- Joins a drive's flange to the tyre of a small warehouse robot. 6,000 a year.
- Datum: tyre mid-plane, outward positive, on the axle's axis.
- Flange: 27.95 mm across, outer face at +3 mm, with three M3 threads 7 mm deep on a 20 mm circle. Behind it is a 16 mm boss.
- Tyre: polyurethane, 66 mm outside and 26 wide, injected onto the primed hub. It must not creep sideways or come loose.
- Load: 67 N of weight, knocks from 1 mm deck steps at 2.5 m/s, and 1.2 N m of peak torque.
- A body wall stands at -16 mm; stay within +16 mm outward.
- Wheels are changed from outside with a hand key, and must run true without adjustment.

Running true comes from turning the tyre seat and the flange seat on one axis, so this is a lathe part in 6061 bar.

The rim is 47 mm across and 28 wide. A raised band of 51 mm, 20 wide, lies under the 26 mm tyre, which closes over both its edges and cannot creep off. The band is round, so the primer's bond keeps the tyre from turning: 1.2 N m is 47 N at the band, over 3200 mm², or 0.015 MPa. A 28 mm recess, 2 mm deep, centres the hub on the flange, so the screws only clamp.

The web at the flange is 4 mm thick, enough for M3 countersunk heads that sink 1.7 mm. At peak torque each screw's share is 1.2/0.010/3 = 40 N, which friction carries. The back is hollowed to 40 mm, which clears the flange and saves weight. The front is dished 7 mm deep, so the screw heads lie protected inside the rim.

CAD program (CadQuery, mm):

```python
"""Wheel hub."""

from math import cos, radians, sin
import cadquery as cq


def polar(radius, angle):
    return radius * cos(radians(angle)), radius * sin(radians(angle))


CLEAR = {3: 3.4, 4: 4.5, 5: 5.5}  # ISO 273 clearance holes
SINK = 2.24  # ISO 10642 head over thread diameter
LEAD_IN = 0.5
HUB_D, HUB_W, DISH_D, DISH_FLOOR_D, DISH_DEEP, HUB_PCD = 47, 28, 44, 35, 7, 20
HUB_SEAT_D, HUB_SEAT_W, HUB_HOLLOW_D, HUB_WEB, HUB_PILOT = 51, 20, 40, 4, 2
HUB_SCREWS = [polar(HUB_PCD / 2, a) for a in (45, 165, 285)]
DISH_Z = HUB_W / 2 - DISH_DEEP
FLANGE_D = 28


def half_section(points):
    """The section of a round piece through (diameter, z), to be revolved about Z."""
    return cq.Workplane("XZ").polyline([(d / 2, z) for d, z in points]).close()


def hub_profiles():
    """Rim, dish and hollow back of the wheel hub, as (diameter, z)."""
    end, seat, web = HUB_W / 2, HUB_SEAT_W / 2, DISH_Z - HUB_WEB
    rim = [(HUB_D - 1, -end), (HUB_D, LEAD_IN - end), (HUB_D, -seat), (HUB_SEAT_D, -seat), (HUB_SEAT_D, seat), (HUB_D, seat), (HUB_D, end - LEAD_IN), (HUB_D - 1, end)]
    front = [(DISH_D, end), (DISH_FLOOR_D, DISH_Z), (0, DISH_Z)]
    back = [(0, web), (FLANGE_D, web), (FLANGE_D, web - HUB_PILOT + LEAD_IN), (FLANGE_D + 1, web - HUB_PILOT), (HUB_HOLLOW_D, web - HUB_PILOT), (HUB_HOLLOW_D, -end)]
    return rim, front, back


hub = (
    half_section(sum(hub_profiles(), []))
    .revolve(360, (0, 0, 0), (0, 1, 0))
    .copyWorkplane(cq.Workplane("XY", origin=(0, 0, DISH_Z)))
    .pushPoints(HUB_SCREWS)
    .cskHole(CLEAR[3], SINK * 3, 90, depth=HUB_WEB)
)

result = hub
```
